- Carries a horizontal slide's guide block on the front of a slotted post.
- Datum: the post's centre line on its front face, at the height of the slide's axis; x right, z up.
- Post: 60 wide, with two vertical slots at x ±15 for M5 T-nuts. A screw may enter a slot by 9 mm.
- Guide block: its back covers x -24 to 48, z -39 to 39. Two M5 x 35 screws come through it at x -17, z ±14, and stand 7 mm out of its back. Two 4 mm dowels, 10 long, sit half in the block at x 22, z ±28.
- The slide's height must be adjustable with the block in place.
- Worst load: 99 N vertical, 245 mm to the left of the datum.
- One per unit, 200 units a year.

Height has to be set with the guide block on, so the clamp screws cannot sit behind it. The plate therefore runs down to z -95, and its four M5 screws stand at z -52 and -81, in the open. The top edge is level with the block's, which makes the plate 60 x 134.

The load twists the plate on the post with 99 x 245 = 24 N·m. The four screws lie 21 mm from the middle of their pattern, so the twist puts 290 N on each. Each also carries a quarter of the 99 N, and by friction each of the two on the load's side must hold 309 N. At a coefficient of 0.15 that takes about 2 kN of clamping, which an M5 screw gives.

Thickness is 10 mm. It holds the block screws' 7 mm of thread and leaves 4.5 mm under the sunk heads. An M5 x 12 then enters the slot by 7.5 mm.

All holes open to the front, so 6061 bar is milled and the dowel holes reamed in one clamping.

The part in build123d (millimetres):

```python
"""Mount plate."""

from build123d import *

CLEARANCE = {2.5: 2.9, 3: 3.4, 4: 4.5, 5: 5.5, 6: 6.6}
COUNTERBORE = {2.5: 4.8, 4: 8, 5: 9.5}
LEAD = 0.5  # lead-in chamfer
PRESS = 0.02
COLUMN_W = 60
COLUMN_D = 30
COLUMN_X = 284
CELLS = (-COLUMN_D / 2, COLUMN_D / 2)
MOUNT_T, MOUNT_Z = 10, (-95, 39)
X_BLOCK_T = 35
X_BLOCK_X = 260
X_WEB = 14
X_RODS = (-28, 28)
HEAD_SINK = 5.5
X_BLOCK_SCREWS = [(X_WEB / 2, -X_BLOCK_T / 2, z) for z in (-14, 14)]
X_BLOCK_DOWELS = [(46, X_BLOCK_T / 2, z) for z in X_RODS]
X_BLOCK_SHIFT = X_BLOCK_X - COLUMN_X
MOUNT_SCREWS = [(x, -MOUNT_T, z) for z in (-81, -52) for x in CELLS]
MOUNT_THREADS = [(x + X_BLOCK_SHIFT, -MOUNT_T, z) for x, _, z in X_BLOCK_SCREWS]
MOUNT_DOWELS = [(x + X_BLOCK_SHIFT, -MOUNT_T, z) for x, _, z in X_BLOCK_DOWELS]
DOWEL_D, DOWEL_L = 4, 10
DOWN = (Align.CENTER, Align.CENTER, Align.MAX)
EY = Vector(0, 1, 0)


def span(size):
    return -size / 2, size / 2


def block(x, y, z, mode=Mode.ADD):
    with Locations((sum(x) / 2, sum(y) / 2, sum(z) / 2)):
        Box(x[1] - x[0], y[1] - y[0], z[1] - z[0], mode=mode)


def facing(normal, point):
    return Location(Plane(origin=point, z_dir=normal))


def on(normal, points):
    """The mouths of holes in a face that looks along normal."""
    return Locations(*[facing(normal, p) for p in points])


def lead_in(d, size=LEAD):
    Cone(d / 2, d / 2 + size, size, align=DOWN, mode=Mode.SUBTRACT)


def bored(d, depth, lead=0):
    Cylinder(d / 2, depth, align=DOWN, mode=Mode.SUBTRACT)
    if lead:
        lead_in(d, lead)


def drilled(d, depth):
    bored(d, depth)
    with Locations((0, 0, -depth)):
        Cone(0, d / 2, 0.3 * d, align=DOWN, mode=Mode.SUBTRACT)


def reamed(d, depth):
    drilled(round(d - 0.2, 1), depth + 1)
    bored(d, depth, 0.3)


def counterbored(m, sink, through):
    bored(CLEARANCE[m], through)
    bored(COUNTERBORE[m], sink)


with BuildPart() as part:
    block(span(COLUMN_W), (-MOUNT_T, 0), MOUNT_Z)
    with on(-EY, MOUNT_SCREWS):
        counterbored(5, HEAD_SINK, MOUNT_T)
    with on(-EY, MOUNT_THREADS):
        bored(5, MOUNT_T)
    with on(-EY, MOUNT_DOWELS):
        reamed(DOWEL_D - PRESS, DOWEL_L / 2)

result = part.part
```
